Beside a welding boom, the lower run of an energy chain, 80 mm wide and 40 mm high, needs a bed to lie and slide in. The bed rests on a bracket 100 mm long; measured from that bracket's middle, the chain is anchored 445 mm outboard on a shelf welded to the bed's end, and its lower run reaches at most 48 mm inboard. The shelf's outer edge is 580 mm outboard; its side corner is 510 mm outboard and 205 mm off the bed's middle. The bracket has six M5 threads, at 0 and ±25 mm across and ±38 mm along, and the bed must come off from above because it hides the screws of a rail. Someone may lean on the free end with 500 N. Twelve are needed a year.

A channel folded from one laser-cut sheet guides the chain on both sides and is stiff for its weight. It is 100 mm wide outside and 90 mm inside, so the chain has 5 mm on each side, and its walls are 45 mm high. At 480 mm long, it ends 7 mm beyond the furthest reach of the chain's lower run.

The screws lie under the chain, so their heads must be sunk. An M5 countersink goes 2.85 mm deep. That would almost cut through 3 mm sheet, so I take 5 mm, which keeps 2.15 mm under the cone.

The bed overhangs the bracket by 375 mm, and the shelf's outer edge, which is the free end, by 530 mm. With 500 N on it the bending moment is 265 N m, which makes about 52 N/mm² in the channel and 990 N in each of the far screws. On the shelf's side corner the same load also twists the channel, which brings the stress to about 175 N/mm² at most and the worst screw to about 1200 N. Mild steel S235 is enough.

CAD program (build123d, mm):

```python
"""Trough. Along y from its middle; its floor's underside is z = 0. The bracket's middle is at y = 185, and outboard is -y."""

from build123d import *

def grid(xs, ys):
    return [(x, y) for x in xs for y in ys]


def row(count, pitch, middle=0):
    return [middle + (k - (count - 1) / 2) * pitch for k in range(count)]


def both(size):
    return (-size, size)


CLEAR = {3: 3.4, 4: 4.5, 5: 5.5, 6: 6.6, 8: 9, 10: 11, 12: 13.5, 16: 17.5, 20: 22}  # ISO 273 medium
CONE_M5 = 11.2  # ISO 10642
TROUGH_W = 100
TROUGH_Y = (-820, -340)
TROUGH_H = 45
TROUGH_T = 5
STAY_Y = -395
STAY_SCREWS = grid(row(3, 25), both(38))


def outline(*points, mode=Mode.ADD):
    Polygon(*points, align=None, mode=mode)


def bent(line, t, radius):
    """The section of a sheet, t thick, to the left of the line, with that inner radius at each bend."""
    line = [Vector(point) for point in line]
    left = [(b - a).normalized().rotate(Axis.Z, 90) for a, b in zip(line, line[1:])]
    other = [point + (a + b) * (t / (1 + a.dot(b))) for point, a, b in zip(line, [left[0], *left], [*left, left[-1]])]
    with BuildSketch() as section:
        outline(*[(point.X, point.Y) for point in line + other[::-1]])
        for k in range(1, len(line) - 1):
            outer, inner = (line[k], other[k]) if left[k - 1].cross(left[k]).Z > 0 else (other[k], line[k])
            fillet(section.vertices().sort_by_distance(inner)[0], radius)
            fillet(section.vertices().sort_by_distance(outer)[0], radius + t)
    return section.sketch


w = TROUGH_W / 2
with BuildPart() as trough:
    extrude(Plane.XZ * bent([(-w, TROUGH_H), (-w, 0), (w, 0), (w, TROUGH_H)], TROUGH_T, TROUGH_T), (TROUGH_Y[1] - TROUGH_Y[0]) / 2, both=True)
    with Locations(*[(x, y + STAY_Y - sum(TROUGH_Y) / 2, TROUGH_T) for x, y in STAY_SCREWS]):
        CounterSinkHole(CLEAR[5] / 2, CONE_M5 / 2, TROUGH_T, 90)

result = trough.part
```
